Job: the wheel that swings a bionic hand's thumb through 90° and holds it there when the motor is off.

Heights count up from the lower bush's flange, on which the wheel may rest. The upper bush's flange is at 7.2 mm. The worm is hardened steel, single-start, right-handed, module 0.5, 20° flanks, 8 mm pitch diameter. Its axis crosses at right angles, 5.2 mm up and 14 mm from the shaft's. The shaft is 4.97 mm across, stainless, with a 1.5 mm cross hole 1.7 mm up. The housing is round inside, radius 10.8 mm.

The wheel passes 1.1 N m, and 1.3 N m at peak, both ways, in grease. Play at the thumb should be small, and the wheel must come off the shaft for repair. 200 hands a year, one wheel in each.

A 14 mm centre distance with an 8 mm worm leaves a 20 mm pitch diameter: 40 teeth of module 0.5. The outside is 21 mm, 0.3 mm clear of the housing all round.

Against a hardened steel worm the wheel should be the softer, sliding partner, so it is phosphor bronze, turned and then hobbed. The hob has the worm's pitch diameter, and so its lead angle, atan(0.5 / 8) = 3.6°; it stands square to the wheel's axis and is fed straight in.

The peak puts 1,300 / 10 = 130 N on the teeth. They are 3.4 mm wide, so a single tooth would see about 130 / (3.4 × 0.5 × 0.39) = 196 MPa. Cast phosphor bronze yields at about 150 MPa, so the blank must be hard-drawn bar with a yield strength of at least 300 MPa. The gaps are cut 0.32 mm deeper in the middle than at the edges; the teeth so wrap the worm and bear on lines instead of points. Tooth thinning of 0.06 mm keeps the play small.

A hub, 9 mm across, reaches down to the bush's flange and brings a cross hole level with the shaft's, below the teeth. A 1.5 mm spring pin there takes 1,300 / 5 = 260 N at each side, and can be driven out.

CAD program (build123d, mm):

```python
"""Worm wheel. Throated, so that its teeth bear on lines.

Origin on the shaft's axis at the wheel's underside, drawn 0.05 mm above the lower bush's flange.
WORM_Z, WHEEL_PIN_Z and GEARCASE_Z count from the hand's wrist, 32 mm below that flange."""

import math
from collections import namedtuple
from build123d import *

LEAD_IN = 0.3
SWING_OUT = 20
WORM_MODULE, WORM_D, WHEEL_TEETH, WHEEL_W, WHEEL_BACKLASH = 0.5, 8, 40, 3.4, 0.06
WORM_Z = 37.2
GEARCASE_Z = (29, 42.2)
GEARCASE_WALL = 2.5
SWING_D = 5
FLANGE_T = 0.5
WHEEL_HUB, WHEEL_PIN_Z, SPRING_PIN = 9, 33.7, 1.5
WHEEL_HELIX = math.degrees(math.atan(WORM_MODULE / WORM_D))
WHEEL_Z = GEARCASE_Z[0] + GEARCASE_WALL + FLANGE_T + 0.05
THREADS = {1.6: (0.35, 1.8, 3, 1.6, 1.5), 2: (0.4, 2.2, 3.8, 2, 1.5), 3: (0.5, 3.4, 5.5, 3, 2.5), 4: (0.7, 4.5, 7, 4, 3), 8: (1, 9, 13, 8, 6)}
Z = Vector(0, 0, 1)
CUT = Mode.SUBTRACT
Bore = namedtuple("Bore", "at along d depth kind seat lead", defaults=("drill", 0, 0))


def turned(point, angle):
    a = math.radians(angle)
    return (point[0] * math.cos(a) - point[1] * math.sin(a), point[0] * math.sin(a) + point[1] * math.cos(a))


def outline(corners):
    """A face through corners (a, b) or (a, b, radius)."""
    points, runs = [Vector(c[0], c[1]) for c in corners], []
    for i, c in enumerate(corners):
        here = points[i]
        back, on = (points[i - 1] - here).normalized(), (points[(i + 1) % len(points)] - here).normalized()
        radius, half = c[2] if len(c) > 2 else 0, math.radians(back.get_angle(on)) / 2
        reach = radius / math.tan(half)
        runs.append((here + back * reach, here + (back + on).normalized() * (radius / math.sin(half) - radius), here + on * reach) if radius else (here,))
    edges = []
    for run, following in zip(runs, runs[1:] + runs[:1]):
        edges += [Edge.make_three_point_arc(*run)] if len(run) > 1 else []
        edges += [Edge.make_line(run[-1], following[0])] if (run[-1] - following[0]).length > 1e-6 else []
    return Face(Wire(edges))


def disc(at, radius):
    return Face(Wire.make_circle(radius, Plane(origin=(*at, 0))))


def along_z(face, z0, z1, mode=Mode.ADD):
    """Extrudes a face drawn in (x, y)."""
    extrude(Plane.XY.offset(z0) * face, z1 - z0, dir=Z, mode=mode)


def spun(corners, place=Location(), mode=Mode.ADD):
    """Revolves a half section (radius, z)."""
    revolve(place * Plane.XZ.location * outline(corners), place.z_axis, mode=mode)


def pointing(at, way):
    return Plane(origin=at, z_dir=way).location


def bore(holes):
    for h in holes:
        r, tip = h.d / 2, [(0, h.depth + 0.3 * h.d * (h.kind == "point"))]
        mouth = [(0, -12), (h.seat / 2, -12), (h.seat / 2, 0)] if h.seat else [(0, -0.2), (r + h.lead, -0.2)]
        mouth += [(r + h.lead, 0), (r, h.lead)] if h.lead else [(r, 0)] if h.seat else []
        if h.kind == "tap":  # the pilot runs on under the thread
            pitch = THREADS[h.d][0]
            tip = [(r - pitch / 2, h.depth), (r - pitch / 2, h.depth + 1.6 * pitch), (0, h.depth + 1.6 * pitch)]
        spun([*mouth, (r, h.depth), *tip], pointing(h.at, h.along), CUT)


def gear_face(module, teeth, backlash, shift=0):
    """Involute teeth of 20 degrees, the first one on +x; shift is how far the cutter stays out."""
    pitch = module * teeth / 2
    base, tip, root = pitch * math.cos(math.radians(20)), pitch + module, pitch - 1.25 * module + shift
    involute = lambda r: math.tan(a := math.acos(min(base / r, 1))) - a
    half = lambda r: (math.pi * module / 2 - backlash + 2 * shift * math.tan(math.radians(20))) / (2 * pitch) + involute(pitch) - involute(r)
    polar = lambda r, a: Vector(r * math.cos(a), r * math.sin(a))
    radii = [root + (tip - root) * k / 5 for k in range(6)]
    edges = []
    for k in range(teeth):
        a, step = k * math.tau / teeth, math.tau / teeth
        edges += [Edge.make_spline([polar(r, a - half(r)) for r in radii]),
                  Edge.make_three_point_arc(polar(tip, a - half(tip)), polar(tip, a), polar(tip, a + half(tip))),
                  Edge.make_spline([polar(r, a + half(r)) for r in radii[::-1]]),
                  Edge.make_three_point_arc(polar(root, a + half(root)), polar(root, a + step / 2), polar(root, a + step - half(root)))]
    return Face(Wire(edges))


def wheel_holes():
    across_shaft = Vector(*turned((0, 1), 90 + SWING_OUT), 0)
    return [Bore((0, 0, WORM_Z + WHEEL_W / 2 - WHEEL_Z), -Z, SWING_D, 8, "ream", lead=LEAD_IN),
            Bore(tuple(across_shaft * (WHEEL_HUB / 2) + Z * (WHEEL_PIN_Z - WHEEL_Z)), -across_shaft, SPRING_PIN, WHEEL_HUB)]


def throat(height):
    """How far the floor of the wheel's gaps rises, at this height above or below the worm's axis, to wrap the worm."""
    hob = WORM_D / 2 + 1.25 * WORM_MODULE
    return hob - math.sqrt(hob**2 - height**2)


middle, twist = WORM_Z - WHEEL_Z, math.degrees(math.tan(math.radians(WHEEL_HELIX)) / (WORM_MODULE * WHEEL_TEETH / 2))
heights = [k * WHEEL_W / 2 for k in (-1, 0, 1)]
with BuildPart() as wheel:
    add(Solid.make_loft([Pos(0, 0, middle + h) * Rot(0, 0, twist * h) * gear_face(WORM_MODULE, WHEEL_TEETH, WHEEL_BACKLASH, throat(h)).outer_wire() for h in heights]))
    along_z(disc((0, 0), WHEEL_HUB / 2), 0, middle - WHEEL_W / 2)
    bore(wheel_holes())

result = wheel.part
```
